The last turning piece of a robot wrist carries the tool and clamps its own bearing. Heights count back from the tool face. At 24 mm lies the inner ring of a crossed roller bearing with a 60 mm bore. Inside it, 0.2 mm short of the ring's face, ends the shoulder of a hollow gear, with a 48.95 mm spigot that stands 2 mm past that face and six M3 threads on a 54.5 mm circle; the flange is screwed to the gear from the tool side and grips the ring between them. A 65 mm lip seal runs on the flange from 16 to 21 mm. A torch cable needs a 46 mm way through the middle. Tools use six M4 threads on a 56 mm circle and one 3 mm dowel. A 3 mm gauge hole in the side, 4 mm up, marks zero. Peak loads are 30 N m in turning and 56 N m in tilting. Spatter and grease are present. 400 a year.

The two screw circles almost coincide in a ring only 9.5 mm thick, between the 46 mm bore and the 65 mm seal track. I therefore turn it from quenched and tempered 42CrMo4, and nickel plate it against rust.

The M3 and M4 holes alternate every 30°. The dowel sits at 15.8°, with about 3 mm of metal to the hole on each side.

The M3 heads sink into 6 mm wells, 13 mm deep, which leaves 11 mm under them and the tool face clear. The flange grips on the bearing's ring, about 31 mm from the axis. At 3.5 kN each and 0.15 friction, the gear joint holds 6 x 3.5 x 0.15 x 0.031 = 0.098 kN m, or 98 N m against 30. Tilting adds 4 x 56 / (6 x 0.0545) = 690 N to the worst screw, well under its preload.

A recess 49 mm wide and 2.5 mm deep centres the flange on the gear's spigot without touching its end, so the rear face bears on the bearing's ring.

The gauge hole lies at -15°, between an M3 well and an M4 thread. At 0° only 2.25 mm of metal stands outside an M3 well, and the hole is 2.5 mm deep before its drill point, so there it would break into the well and let spatter in to the screw. At -15° it leaves 3.7 mm of metal to the well. Its mate in the wrist plate must lie in line with it, or the axis's zero is 15° out. I therefore ask that plate's designer to turn the mate from 0° to -15° too, at the same 50 mm from the axis.

The model, in FreeCAD:

```python
"""Tool flange. The origin is the wrist centre: the tool face lies at z = -100, and heights from it count toward +z."""

import math
import FreeCAD as App
import Part
from FreeCAD import Vector

DRILL_POINT, JIG_POINT = 140, 118  # carbide drills on the mill and lathe, twist drills in a jig
UP = Vector(0, 0, 1)


def polar(radius, angle):
    """A spot on the tool face."""
    return Vector(radius * math.cos(math.radians(angle)), radius * math.sin(math.radians(angle)), -FLANGE_DROP)


def circle_of(count, diameter, first=0):
    return [polar(diameter / 2, first + 360 * k / count) for k in range(count)]


def drilled(mouth, d, depth, way=UP, point=DRILL_POINT):
    """A drill's hole from mouth along way; the depth is without the point."""
    body = Part.makeCylinder(d / 2, depth, mouth, way)
    tip = Part.makeCone(d / 2, 0, d / 2 / math.tan(math.radians(point / 2)), mouth + way * depth, way)
    return body.fuse(tip)


def zero_mark(level, height, depth, above=2):
    """A hole for the mastering gauge: an axis is at zero when the holes in its two links are in line.
    above: metal that stands over the mouth and goes with it."""
    return drilled(Vector(level + above, 0, height), 3, depth + above, Vector(-1, 0, 0), JIG_POINT)


FLANGE_DROP = 100  # wrist centre to the tool face
PITCH = {3: 0.5, 4: 0.7, 5: 0.8, 6: 1, 8: 1.25, 10: 1.5, 12: 1.75, 14: 2, 16: 2}
CLEARANCE = {3: 3.4, 4: 4.5, 5: 5.5, 6: 6.6, 8: 9, 10: 11, 12: 13.5, 14: 15.5}
J6_BEARING_TOP = -68
WRIST_BORE = 46
FLANGE_D = 65
J6_BEARING_BOTTOM = J6_BEARING_TOP - 8
EDGE = 0.3


def pilot(kind, d, depth):
    """Diameter and full depth of the drill that goes before a tap or reamer."""
    if kind == "ream":
        return d - 0.2, depth + 1.5
    return round(d - PITCH[d] + 0.01, 1), depth + 3 * PITCH[d]


def finished(kind, spots, d, depth):
    """Tapped or reamed holes in the tool face, with their pilot holes."""
    tools = []
    for spot in spots:
        tools += [Part.makeCylinder(d / 2, depth, spot), drilled(spot, *pilot(kind, d, depth))]
    return tools


J6_WHEEL_TAPS = circle_of(6, 54.5)
FLANGE_HEIGHT = FLANGE_DROP + J6_BEARING_BOTTOM
FLANGE_WELLS = [Part.makeCylinder(6 / 2, 13, spot) for spot in J6_WHEEL_TAPS]
FLANGE_HOLES = [Part.makeCylinder(CLEARANCE[3] / 2, FLANGE_HEIGHT, spot) for spot in J6_WHEEL_TAPS]
TOOL_TAPS = finished("tap", circle_of(6, 56, 30), 4, 11)  # tool face: six M4 on PCD 56
TOOL_DOWEL = finished("ream", [polar(28, 15.8)], 3, 6)
FLANGE_ZERO = zero_mark(FLANGE_D / 2, 4 - FLANGE_DROP, 2.5)
ZERO_TURN = -15  # the gauge hole is turned so far about z, clear of the M3 well at 0 degrees; its mate in the wrist plate must be turned to the same angle

# Turned blank
foot = Vector(0, 0, -FLANGE_DROP)
flange = Part.makeCylinder(FLANGE_D / 2, FLANGE_HEIGHT, foot)
flange = flange.cut(Part.makeCylinder(WRIST_BORE / 2, FLANGE_HEIGHT, foot))
flange = flange.cut(Part.makeCylinder((WRIST_BORE + 3) / 2, 2.5, Vector(0, 0, J6_BEARING_BOTTOM - 2.5)))
rims = [e for e in flange.Edges
        if min(abs(e.CenterOfMass.z + FLANGE_DROP), abs(e.CenterOfMass.z - J6_BEARING_BOTTOM)) < 1e-4]
flange = flange.makeChamfer(EDGE, rims)

# Holes
for tool in FLANGE_WELLS + FLANGE_HOLES + TOOL_TAPS + TOOL_DOWEL:
    flange = flange.cut(tool)
flange = flange.cut(FLANGE_ZERO.rotated(Vector(0, 0, 0), UP, ZERO_TURN))

result = flange
Part.show(result)
```
